A light compression spring presses each driven wheel of a robot base to the floor. Its upper end needs an abutment that a fitter can set by hand at the works and then lock.

Requirements, with the spring's upper end as datum:
- Rod through the centre: M12 x 1.75, hanging from the frame; a thin M12 nut locks the part from above.
- Spring below: 38 mm outside, 2.5 mm wire, 1.5 N/mm; 77 N at most.
- Space above the datum for part and nut: 17 mm, up to the rod's collar.
- At assembly it is lowered through a 42 mm opening.
- The lower end of the spring tilts by up to 10 degrees, so the coil must not slip off sideways.

400 pieces a year, used indoors.

The perch is a round nut with a shoulder, so I turn it from 6061-T6. The load is only 77 N, and aluminium carries that easily.

The rim is 38 mm across. It covers the coil fully and passes the 42 mm opening with 2 mm all round. It is 6 mm thick and knurled, so fingers can turn it. One turn moves it 1.75 mm, which changes the force by 2.6 N, fine enough to set without a tool.

A spigot of 32.5 mm fits the spring's 33 mm bore. It reaches 6 mm into the coil, more than two wires deep, so the spring stays centred when its other end tilts. Its lower edge has a 1 mm chamfer.

The M12 thread runs through both rim and spigot. That gives 12 mm of engagement, one diameter, and keeps the perch square on the rod. With the 6 mm lock nut it takes 12 of the 17 mm above the datum.

The part in FreeCAD (millimetres):

```python
"""Spring perch. The spring bears on z = 0; the rim is knurled."""

import FreeCAD as App
import Part
from FreeCAD import Vector

SPRING_D = 38
SEAT_D = SPRING_D
SPIGOT_D = 32.5
PERCH_T = 6
PERCH_SPIGOT_H = 6
ROD_D = 12


def turn(profile):
    """Revolves corners (r, z) about z."""
    points = [Vector(x, 0, z) for x, z in profile]
    face = Part.Face(Part.makePolygon(points + points[:1]))
    return face.revolve(Vector(0, 0, 0), Vector(0, 0, 1), 360)


r = SEAT_D / 2
perch = turn([
    (ROD_D / 2, -PERCH_SPIGOT_H),
    (SPIGOT_D / 2 - 1, -PERCH_SPIGOT_H),
    (SPIGOT_D / 2, 1 - PERCH_SPIGOT_H),
    (SPIGOT_D / 2, 0),
    (r, 0),
    (r, PERCH_T - 0.5),
    (r - 0.5, PERCH_T),
    (ROD_D / 2, PERCH_T),
])

result = perch
Part.show(result)
```
